To tighten a rubber track, its rear idler wheel moves fore and aft along the robot's hull. You are designing the sliding piece that carries the idler's axle, 40 a year.

Origin at the axle, x aft, y up, mm. The piece slides on a flat steel pad, 12.7 thick and slotted. The axle has an M16 end whose last 3 next to its 32 mm hexagon shoulder is relieved. The shoulder seats on your outer face. At (40, 0) a 16 mm pin, pulled aft by a screw, moves the piece. Two M12 × 30 bolts at (35, ±31) clamp it. They come from the hull side through a 2.5 washer and the pad, and their ends must not stick out toward the track.

The track pulls forward with up to 3 kN, 92 mm out from the pad's face. The axle's outer end has a support of its own. Mud and grit everywhere.

Three threads and a pin hole have to share one compact piece, and thread depth sets its thickness. The clamp bolts reach 30 − 2.5 − 12.7 = 14.8 mm past the pad. In a 15.88 mm plate they use nearly all of it and still end 1 mm below the outer face. The axle gets about 13 mm of M16 thread beyond its relief.

I take S355 plate, laser cut, because those threads carry the track's 3 kN and the clamping load directly. The axle and clamp holes are tapped and the pin's hole is reamed to 16, so the pull doesn't start with slack.

The outline is a band drawn round the four holes: 22 mm radius at the axle, 20 at the pin and 14 at each clamp bolt. That leaves at least 8 mm of steel outside every hole, and no inside corners for mud to pack into. The clamp bolts stand 62 mm apart, one on each side of the line of pull. The plate is powder coated with its threads and pin hole masked. The whole face on the pad and a 40 mm circle round the axle's hole on the outer face are masked too: powder creeps under load, and an axle end and bolts as short as these would soon lose their tension. The pad is painted as well, so I ask its designer to leave its whole outer face bare, and on the hull side a band 26 mm wide along each clamp slot, where the 24 mm washers bear. A thin film of grease keeps rust off the bare faces.

The model, in build123d:

```python
"""Tension plate."""

from math import acos, atan2, cos, degrees, hypot, radians, sin
from build123d import *

T159 = 15.88
SIDES = (-1, 1)
CLAMP_SCREWS = [(35, s * 31) for s in SIDES]
DRAW_PIN_X = 40
TENSION_PLATE = [(0, 0, 22), (*CLAMP_SCREWS[0], 14), (DRAW_PIN_X, 0, 20), (*CLAMP_SCREWS[1], 14)]


def polar(r, angle, centre=(0, 0)):
    return centre[0] + r * cos(radians(angle)), centre[1] + r * sin(radians(angle))


def tangents(circles):
    """For each circle (x, y, r), taken anticlockwise, the direction of the point where a taut band leaves it."""
    return [degrees(atan2(b[1] - a[1], b[0] - a[0]) - acos((a[2] - b[2]) / hypot(b[0] - a[0], b[1] - a[1])))
            for a, b in zip(circles, circles[1:] + circles[:1])]


def wrapped(circles, grow=0):
    """The shape inside a taut band round the circles."""
    leave = tangents(circles)
    with BuildSketch() as sketch:
        with BuildLine():
            for k, (x, y, r) in enumerate(circles):
                nx, ny, nr = circles[(k + 1) % len(circles)]
                CenterArc((x, y), r + grow, leave[k - 1], (leave[k] - leave[k - 1]) % 360)
                Line(polar(r + grow, leave[k], (x, y)), polar(nr + grow, leave[k], (nx, ny)))
        make_face()
    return sketch.face()


def holes(places, d):
    """Cuts round holes in the open sketch."""
    with Locations(*places):
        Circle(d / 2, mode=Mode.SUBTRACT)


with BuildPart() as piece:
    with BuildSketch():
        add(wrapped(TENSION_PLATE))
        holes([(0, 0), (DRAW_PIN_X, 0)], 16)
        holes(CLAMP_SCREWS, 12)
    # Masked from the powder: threads, pin hole, the whole face on the pad, and a 40 circle round the axle's hole on the other face
    extrude(amount=T159)

result = piece.part
```
